This short shaft drives one end of a sweeping roller, which is pushed onto it endways and pulled off for changing. Distances run along the axis from the roller's middle. The roller's hexagon socket reaches from 186.5 mm, where it is 19.2 mm across flats, to 206 mm, where it is 19.5 mm. A sealed double-row bearing, 15 × 35 × 15.9 mm, has its inner end at 232 mm, just outside a plate with a 30 mm hole. A toothed pulley with a 15 mm bore follows, up to 274 mm, secured by a 4 mm cross pin at 268 mm. The shaft turns at 875 rpm and passes 1.7 N m, 4.1 N m at peak. 1,500 a year.

The socket suggests the stock: hexagon bar, 19 mm across flats, in free-cutting steel. The dog is the bar's own surface, 26 mm long, and everything behind it is turned smaller, so no milling is needed.

A cone on the nose starts at 12 mm and lets the dog find the socket when the roller is pushed on. Behind the dog, an 18.5 mm collar ends at 232 mm and gives the bearing its shoulder. The bearing's seat is 15.01 mm for a light press fit. The pulley's seat is 14.98 mm, so that bearing and pulley slip over it easily.

The cross pin carries the torque: 4.1 N m / 15 mm = 273 N on each side, or 22 MPa of shear in a 4 mm pin. Its hole is reamed to 3.98 mm to hold it. The shaft is zinc-plated, with the fits masked.

CAD program (build123d, mm):

```python
"""Drive stub."""

import math
from build123d import *

X, Y, Z = Vector(1, 0, 0), Vector(0, 1, 0), Vector(0, 0, 1)


def facing(point, way, x_dir=None):
    """The plane through a point whose z points that way."""
    way = Vector(way).normalized()
    return Plane(point, x_dir=x_dir or (Y if abs(way.X) > 0.9 else X - way * way.X), z_dir=way)


def outline(points, inset=0):
    """A face from corners (u, v) or (u, v, radius), moved inward by inset."""
    corners = [(Vector(p[0], p[1]), p[2] if len(p) > 2 else 0) for p in points]
    turn = math.copysign(1, sum(a.cross(b).Z for (a, _), (b, _) in zip(corners, corners[1:] + corners[:1])))
    runs = []
    for (before, _), (here, radius), (after, _) in zip(corners[-1:] + corners, corners, corners[1:] + corners[:1]):
        into, away = (here - before).normalized(), (after - here).normalized()
        here = here + Z.cross(into + away) * (turn * inset / (1 + into.dot(away)))
        bend = math.atan2(into.cross(away).Z, into.dot(away))
        radius = max(radius - inset * turn * math.copysign(1, bend), 0.3) if radius else 0
        leg = radius * math.tan(abs(bend) / 2)
        runs.append((here - into * leg, here + (away - into).normalized() * (radius / math.cos(bend / 2) - radius), here + away * leg))
    edges = []
    for (start, middle, end), (following, _, _) in zip(runs, runs[1:] + runs[:1]):
        edges += [Edge.make_three_point_arc(start, middle, end)] if (end - start).length > 1e-6 else []
        edges += [Edge.make_line(end, following)] if (following - end).length > 1e-6 else []
    face = Face(Wire(edges))
    return face if face.normal_at().Z > 0 else -face


FRAME_T = 6
PLATE_T = 4
FRAME_X = 219
FRAME_OUT = FRAME_X + FRAME_T
ARM_X = FRAME_OUT + 3
BEARING_X = ARM_X + PLATE_T
DOG_AF = 19


def turned(points):
    """A body of revolution about z from corners (r, z) or (r, z, radius)."""
    with BuildPart() as body:
        with BuildSketch(Plane.XZ):
            add(outline(points))
        revolve(axis=Axis.Z)
    return body.part


ROLLER_BEARING = (15, 35, 15.9)  # 3202: its two rows take the tilting moment of the stub
DOG_X, DOG_L, CROSS_PIN_X, CROSS_PIN_BORE, DRIVE_END_X = 187, 26, 268, 3.98, 274
BEARING_SEAT_D, PULLEY_SEAT_D, SHOULDER_D = 15.01, 14.98, 18.5  # k6 and g6
DOG_NOSE = [(6, DOG_X), (11.4, DOG_X + 5)]  # a cone that finds the roller's socket


def stub_profile(shoulder, end):
    seat_end = shoulder + ROLLER_BEARING[2]
    pulley_seat = [(PULLEY_SEAT_D / 2, seat_end), (PULLEY_SEAT_D / 2, end - 0.6)] if end > seat_end else []
    return [(SHOULDER_D / 2, DOG_X + DOG_L), (SHOULDER_D / 2, shoulder), (BEARING_SEAT_D / 2, shoulder), (BEARING_SEAT_D / 2, seat_end - 0.6), *pulley_seat, (6.9, end)]


def stub(shoulder, end):
    with BuildPart() as shaft:
        with BuildSketch(Plane.XY.offset(DOG_X)):
            RegularPolygon(DOG_AF / 2, 6, major_radius=False)
        extrude(amount=DOG_L)
        add(turned([(0, DOG_X), *DOG_NOSE, (DOG_NOSE[1][0], end), (0, end)]), mode=Mode.INTERSECT)
        add(turned([(0, DOG_X + DOG_L), *stub_profile(shoulder, end), (0, end)]))
    return shaft.part


with BuildPart() as shaft:
    add(stub(BEARING_X, DRIVE_END_X))
    with Locations(facing((0, 0, CROSS_PIN_X), Y)):
        Hole(CROSS_PIN_BORE / 2)

result = shaft.part
```
